Two arms of a drawing toy meet at the pen. The tube wanted here holds the marker upright and is the pivot between them. Heights in mm above the paper.

1. Marker: 10 across, neck 7.2, widening between 17.5 and 19. The tube alone must set its height. A cap spring presses it down with 2.2 N.
2. Lower arm's ring: 41.5 to 52.3, bore 17.1 narrowing upward to 16.9. It turns on the tube and hangs on it.
3. Upper arm's ring: from 52.4, bore 15.0 narrowing to 14.9 at 57.4, where a recess opens. Two notches in its underside, 2.5 wide and 1.8 high, reach 16.8 across. It must not turn or lift off, and no glue is allowed.
4. Cap: rim stops at 57.4; inside it a right-hand round thread, 1.4 thick on 7.78 radius, 3 pitch, from 60.5 to 64.2. Its bore narrows from 14.94 at 58.7 to 14.76 at 66.5. Ribs in it steady the marker's tail from 87 up, with about 0.1 play.

Children change markers often. Yearly need: 100,000.

The marker's own shoulder is the only reliable reference, so the bore ends in a cone that matches it. From 10.2 mm there it opens to 11.2 mm near the top, which guides the pen in and lets the long core pin draw out of this ABS injection moulding.

A flange 21 mm across and 1.2 mm thick carries the lower ring. Above it the tube is a 16.7 to 16.9 mm journal that follows the ring's taper with about 0.2 mm play.

The upper ring is pressed over a tapered seat, 0.06 mm oversize. It lands on the journal's upper end, where two dogs 1.6 mm high keep it from turning, and snaps under a bead at 57.4 mm, which keeps it down. The bead stands 0.11 mm proud of the seat, 0.14 mm beyond the ring's own bore. That replaces glue.

The top is a sleeve up to 66 mm with a rounded thread groove, slightly wider than the cap's thread so it runs easily. Round threads have no edges to chip. Two slides in the mould form groove and bead. Below the flange the tube narrows to 13.5 mm and ends 17 mm above the paper.

The part in build123d (millimetres):

```python
"""Pen tube. Passes through both rings. The upper one is pressed over a bead onto two dogs, without glue."""

import math
from build123d import *

DRAFT = 0.6  # degrees, on ribs, bosses and bores
SLOPE = math.tan(math.radians(DRAFT))
RUN = 0.2  # play of a moulded journal, on the diameter
RING_D, RING_LOW, RING_SEAM, RING_TOP = 21, 41.4, 52.4, 58.7
PEN_TUBE_D, PEN_TUBE_END, PEN_FLANGE_T = 13.5, 17, 1.2
PEN_JOURNAL, SLEEVE_D, SLEEVE_TOP, SLEEVE_TIGHT, SLEEVE_BEAD, DOG_W, DOG_H = 16.8, 15, 66, 0.06, 0.14, 2.4, 1.6
THREAD_LOW, THREAD_TOP, THREAD_PITCH, THREAD_R, THREAD_BEAD = 59.6, 65, 3, 7.78, 1.4  # the cap's round thread
CAP_Z = RING_TOP - 1.3  # the cap's rim stops on the floor of a recess in the upper ring
MARKER_D = 10
MARKER_NECK = 7.2
MARKER_SHOULDER = (17.5, 19)  # the heights above the nib between which the neck widens to the barrel


def pillar(places, root, tip, d, mode=Mode.ADD):
    """Round bosses or cored holes from height root to height tip, d across at the tip, with draft."""
    way = 1 if tip > root else -1
    high = abs(tip - root)
    add([Solid.make_cone(d / 2 + SLOPE * high, d / 2, high, Plane((x, y, root), x_dir=(1, 0, 0), z_dir=(0, 0, way))) for x, y in places], mode=mode)


def rib(places, root, tip, size, mode=Mode.ADD, draft=DRAFT):
    """Ribs or pockets from height root to height tip, of that size at the tip, with draft."""
    high, way = abs(tip - root), 1 if tip > root else -1
    grow = 2 * high * math.tan(math.radians(draft))
    roots = [Face.make_rect(size[0] + grow, size[1] + grow, Plane((x, y, root), x_dir=(1, 0, 0), z_dir=(0, 0, way))) for x, y in places]
    add([Solid.extrude_taper(face, (0, 0, tip - root), draft) for face in roots], mode=mode)


def ring_bore(z):
    """The radius at height z of the upper ring's seat on the pen tube."""
    return SLEEVE_D / 2 - 0.07 + SLOPE * (RING_TOP - z)


def marker_shoulder(r):
    """The point at radius r on the cone between the marker's neck and its barrel."""
    low, high = MARKER_SHOULDER
    return r, low + (high - low) * (2 * r - MARKER_NECK) / (MARKER_D - MARKER_NECK)


PEN_BORE = [(MARKER_D / 2 + 0.9, SLEEVE_TOP), (MARKER_D / 2 + 0.6, SLEEVE_TOP - 0.5), marker_shoulder((MARKER_D + RUN) / 2),
            marker_shoulder(MARKER_NECK / 2 + 0.3), (MARKER_NECK / 2 + 0.3, PEN_TUBE_END)]


def round_thread(first, turns, d):
    """The holder's right-hand thread in quarter turns, from turn first, with a section d across."""
    path = Edge.make_helix(THREAD_PITCH, THREAD_PITCH / 4, THREAD_R, center=(0, 0, THREAD_LOW))
    quarter = Solid.sweep(Face(Wire.make_circle(d / 2, Plane(path @ 0, x_dir=(1, 0, 0), z_dir=path % 0))), path, is_frenet=True)
    return [quarter.rotate(Axis.Z, 360 * at).translate((0, 0, THREAD_PITCH * at)) for at in (first + k / 4 for k in range(round(4 * turns)))]


flange, crest = RING_LOW - PEN_FLANGE_T, ring_bore(CAP_Z) + SLEEVE_BEAD
with BuildPart() as tube:
    rib([(0, 0)], RING_SEAM, RING_SEAM + DOG_H, (PEN_JOURNAL - 0.4, DOG_W - 0.04))
    pillar([(0, 0)], RING_SEAM, CAP_Z, MARKER_D + 3, Mode.SUBTRACT)
    with BuildSketch(Plane.XZ) as half:
        Polygon((PEN_TUBE_D / 2 - 0.12, PEN_TUBE_END), (PEN_TUBE_D / 2 + 0.12, flange), (RING_D / 2 - 0.07, flange), (RING_D / 2 - 0.04, RING_LOW),
                (PEN_JOURNAL / 2 + 0.06, RING_LOW), (PEN_JOURNAL / 2 - 0.06, RING_SEAM), *[(ring_bore(z) + SLEEVE_TIGHT / 2, z) for z in (RING_SEAM, CAP_Z)],
                (crest, CAP_Z + 0.05), (crest, CAP_Z + 0.25), (SLEEVE_D / 2 - 0.1, CAP_Z + 0.75), (SLEEVE_D / 2 - 0.17, THREAD_TOP),
                (SLEEVE_D / 2 - 0.8, SLEEVE_TOP), *PEN_BORE, align=None)
        fillet([half.vertices().sort_by_distance(p)[0] for p in ((RING_D / 2, flange), (PEN_TUBE_D / 2, PEN_TUBE_END))], 0.5)
    revolve()
    add(round_thread(-0.2, 2.5, THREAD_BEAD + 0.15), mode=Mode.SUBTRACT)

result = tube.part
```
